In a servo motor's slots, each side of each coil must be insulated from the steel and from its neighbour of another phase. Take the core's axis as origin and one tooth along x. The tooth's flank lies at y = 2.8 mm, its tip's flat at x = 23.8, the yoke's bore at radius 33.25, and the slot's centre line at 15°, with the next coil beyond it. The core is 80 mm long, with a 2.5 mm plastic insulator on each end. Coils are wound and baked first, then pushed onto the teeth from outside, so the insulation has to travel with them. The drive supplies 220 V, the winding reaches about 123 °C, and resin fills the slot afterwards. Twelve coils have two sides each: 480,000 pieces a year.

Because the coil slides in already wound, a loose slot lining would be pushed aside. This one is folded right round the coil side and moves with it.

The material is class F slot paper, polyester film between fleece, good for 155 °C; the fleece takes up resin. At 0.2 mm it costs little copper space, and two layers lie between neighbouring phases. A further 0.04 mm is left as play.

The folds follow the slot: along the flank, across the yoke's side, and back along the centre line. Two flaps then lap over each other at the tooth's tip, so the joint is covered. The length is 85 mm, which carries the paper past the core and over both end insulators.

It is a plain rectangle when flat, so a steel-rule die cuts it from the roll, and it is creased hot over a form.

The model, in FreeCAD:

```python
"""Slot liner. Parts its coil from the core and from the next phase; origin level with the middle of the stack."""

from math import asin, cos, degrees, radians, sin, sqrt, tan
import FreeCAD as App
import Part
from FreeCAD import Vector

STACK_L = 80
TEETH = 12
TOOTH_W = 5.6
TIP_AT = 23.8
YOKE_BORE = 66.5
INSULATOR_H = 2.5
LINER_T, LINER_PLAY, LINER_LAP_GAP = 0.2, 0.04, 0.02


def polar(r, angle):
    return r * cos(radians(angle)), r * sin(radians(angle))


def slope(height, angle):
    return height * tan(radians(angle))


HALF_SLOT = 180 / TEETH
LINER_L = STACK_L + 2 * INSULATOR_H


def coil_corners():
    """One side of a coil, beside a tooth along +x: at the tooth's tip, at its end, at the yoke, and at the mouth."""
    off = LINER_T + LINER_PLAY
    inner, flank, r = TIP_AT + 2 * LINER_T + LINER_LAP_GAP, TOOTH_W / 2 + off, YOKE_BORE / 2 - off
    return [(inner, flank), (sqrt(r ** 2 - flank ** 2), flank), polar(r, HALF_SLOT - degrees(asin(off / r))),
            (inner, slope(inner, HALF_SLOT) - off / cos(radians(HALF_SLOT)))]


def liner_corners():
    """The liner's inside: right round the coil's side, with its two flaps lapped under it."""
    (inner, flank), end, yoke, mouth = coil_corners()
    return [(TIP_AT + LINER_T, mouth[1]), (TIP_AT + LINER_T, flank), end, yoke, mouth, (inner, flank + LINER_T)]


def liner_side(out):
    """Edges of the liner's section, this far out from its inside, and their two ends."""
    corners = [Vector(x, y, -LINER_L / 2) for x, y in liner_corners()]
    # both flaps run along y, with their outer side towards -x
    start, stop = corners[0] - Vector(out, 0, 0), corners[-1] - Vector(out, 0, 0)
    edges, at = [], start
    for before, corner, after in zip(corners, corners[1:], corners[2:]):
        u = (before - corner).normalize()
        v = (after - corner).normalize()
        middle = (u + v).normalize()
        half = u.getAngle(v) / 2
        centre = corner + middle * (LINER_T / sin(half))
        scale = (LINER_T + out) / LINER_T
        first = centre + (corner + u * (LINER_T / tan(half)) - centre) * scale
        last = centre + (corner + v * (LINER_T / tan(half)) - centre) * scale
        edges.append(Part.LineSegment(at, first).toShape())
        edges.append(Part.Arc(first, centre - middle * (LINER_T + out), last).toShape())
        at = last
    edges.append(Part.LineSegment(at, stop).toShape())
    return edges, start, stop


inside, inside_start, inside_stop = liner_side(0)
outside, outside_start, outside_stop = liner_side(LINER_T)
start_end = Part.LineSegment(outside_start, inside_start).toShape()
stop_end = Part.LineSegment(inside_stop, outside_stop).toShape()
section = Part.Wire(inside + [stop_end] + outside[::-1] + [start_end])
liner = Part.Face(section).extrude(Vector(0, 0, LINER_L))

result = liner
Part.show(result)
```
